Design the piece that joins the tops of a grinder column's two vertical ways and hangs the elevating screw. Datum: the ways' top, at the middle of their front face.

- The ways stand 53 to 80 either side and are 20 deep. The seat on the column is 188 wide and, beside the ways, from 82 out, 38 deep.
- The screw's axis is 62 left and 40 back. It runs in a porous bush 17 x 21 x 25 and hangs on a thrust bearing 17 x 30 x 9, whose top must lie 36 up. A bevel gear sits on that and meshes with a pinion carried by the column, so the position must return after dismantling.
- The wheel head weighs about 490 N, all on this screw.
- Three 4 mm oil tubes arrive from behind. Oil is wanted on each way, 72 out and 13 back, and for the screw's nut at 52 left and 52 back.
- The column's front cover is screwed to its front by two M5 screws, 73.5 either side and 13 up.

We build 300 a year.

This is a plain block with many accurate holes, so it is milled from S235, 186 x 66 x 30.

The thickness follows from the bearings. A seat 3 deep puts the thrust bearing's top at 27 + 9 = 36, and the 25 mm bush fits below it. The depth of 66 leaves 11 behind the bearing's seat.

Four M8 screws pull it onto the column. Two 6 mm dowels hold its place, and with it the mesh of the bevel gears. One stands in a reamed hole, the other in a slot with 0.5 to spare at each end, so their distance may scatter.

Three drillings from the rear, 6 above the underside, bring the oil, and 3 mm holes let it down. The left one cuts into the bush's bore and so wets the porous bush too. On the underside, channels 2 wide and 1 deep share each way's oil between its back, front and inner face. Two M5 threads in front take the cover.

The model, in OpenSCAD:

```openscad
// Bridge. Ties the tops of the ways together and carries the elevating screw; two dowels hold it, and so the bevel gear, true to the pinion's bore.
// The origin lies level with the ways' top, 22 behind their front face; y points to the rear.

$fn = 96;
eps = 0.01;

PITCH = 0.8;  // M5
CLEAR = 9;  // M8
COUNTERBORE = 15;
SINK = 8 + 0.5;
SLIP = 0.02;
DOWEL_SLACK = 0.5;  // of two dowels the second stands in a slot, with so much room at each end
STAND_TOP = 655;
BED_PAD = 115;
FITTING_THREAD = 7;
COLUMN_Z = STAND_TOP + BED_PAD;
NOSE_HALF = 94;
WAY_FRONT = -22;
WAY_BACK = -2;
WAY_IN = 53;
HOOD_HOLES = [for (s = [-1, 1]) [s * 73.5, 676]];
SPINDLE_HIGH = 1343;
HEAD_HALF = 90;
SLOT_HIGH = SPINDLE_HIGH - COLUMN_Z;
WAY_TOP = SLOT_HIGH + HEAD_HALF;
LIFT_X = -62;
LIFT_Y = 18;
BRIDGE_T = 30;
THRUST_SINK = 3;
BRIDGE_DOWELS = [[-88, 7], [88, 7]];
BRIDGE_DOWEL_D = 6;
BRIDGE_DOWEL_L = 20;
BRIDGE_DOWEL_IN = 12;
BRIDGE_HOLES = [for (x = [63, 84], s = [-1, 1]) [s * x, -12]];
WAY_OIL_X = 72;
BUSH_D = 21;
WAY_PORT_Y = -9;
SCREW_PORT = [LIFT_X + 10, LIFT_Y + 12];
BRIDGE_BACK = 44;
BRIDGE_PORT_Z = 6;
BRIDGE_PORTS = [[-WAY_OIL_X, WAY_PORT_Y], SCREW_PORT, [WAY_OIL_X, WAY_PORT_Y]];

BRIDGE_DOWEL_ROOM = BRIDGE_DOWEL_L - BRIDGE_DOWEL_IN + 2;
WAY_CHANNELS = [
    [[WAY_OIL_X, WAY_BACK + 2], [WAY_OIL_X, WAY_PORT_Y], [WAY_OIL_X - 5, WAY_FRONT - 1]],
    [[WAY_OIL_X, WAY_BACK - 3], [WAY_IN - 1, WAY_BACK - 3]]
];
CHANNEL_W = 2;
CHANNEL_DEPTH = 1;

module rounded(size, radius) {
    offset(r = radius) offset(delta = -radius) square(size, center = true);
}

// A hole up along z from the face at z = 0.
module hole(d, depth) {
    translate([0, 0, -eps]) cylinder(d = d, h = depth + eps);
}

// Oil drillings, which end in the drill's point.
module pointed(d, depth, angle) {
    rotate_extrude()
        polygon([[0, -eps], [d / 2, -eps], [d / 2, depth], [0, depth + d / 2 / tan(angle / 2)]]);
}

// What drill and tap take out; the tap drill runs three pitches deeper.
module tapped(d, depth) {
    hole(d, depth);
    hole(round((d - PITCH) * 10) / 10, depth + 3 * PITCH);
}

// The slot for the second of two dowels: it points at the first, so that their distance may scatter.
module dowel_slot(d, depth) {
    translate([0, 0, -eps]) linear_extrude(depth + eps)
        rounded([d + SLIP + 2 * DOWEL_SLACK, d + SLIP], d / 2 - DOWEL_SLACK);
}

module channels() {
    translate([0, 0, -eps]) linear_extrude(CHANNEL_DEPTH + eps)
        for (line = WAY_CHANNELS, i = [0 : len(line) - 2])
            hull() {
                translate(line[i]) circle(d = CHANNEL_W);
                translate(line[i + 1]) circle(d = CHANNEL_W);
            }
}

difference() {
    translate([0, (WAY_FRONT + BRIDGE_BACK) / 2, 0]) linear_extrude(BRIDGE_T)
        rounded([2 * (NOSE_HALF - 1), BRIDGE_BACK - WAY_FRONT], 3);

    translate([LIFT_X, LIFT_Y, 0]) {
        hole(BUSH_D, BRIDGE_T + eps);
        translate([0, 0, BRIDGE_T - THRUST_SINK]) cylinder(d = 30, h = THRUST_SINK + eps);
    }

    for (p = BRIDGE_HOLES) translate(p) {
        hole(CLEAR, BRIDGE_T + eps);
        translate([0, 0, BRIDGE_T - SINK]) cylinder(d = COUNTERBORE, h = SINK + eps);
    }

    translate(BRIDGE_DOWELS[0]) hole(BRIDGE_DOWEL_D, BRIDGE_T + eps);
    translate(BRIDGE_DOWELS[1]) dowel_slot(BRIDGE_DOWEL_D, BRIDGE_DOWEL_ROOM);

    // oil to both ways and to the screw; the left drilling also wets the porous bush
    for (p = BRIDGE_PORTS) {
        translate([p.x, BRIDGE_BACK, BRIDGE_PORT_Z]) rotate([90, 0, 0]) {
            pointed(5, BRIDGE_BACK + 2 - p.y, 140);
            hole(6, FITTING_THREAD);
        }
        translate(p) hole(3, BRIDGE_PORT_Z);
    }

    channels();
    mirror([1, 0, 0]) channels();

    for (p = HOOD_HOLES)
        translate([p.x, WAY_FRONT, p.y - WAY_TOP]) rotate([-90, 0, 0]) tapped(5, 11);
}
```
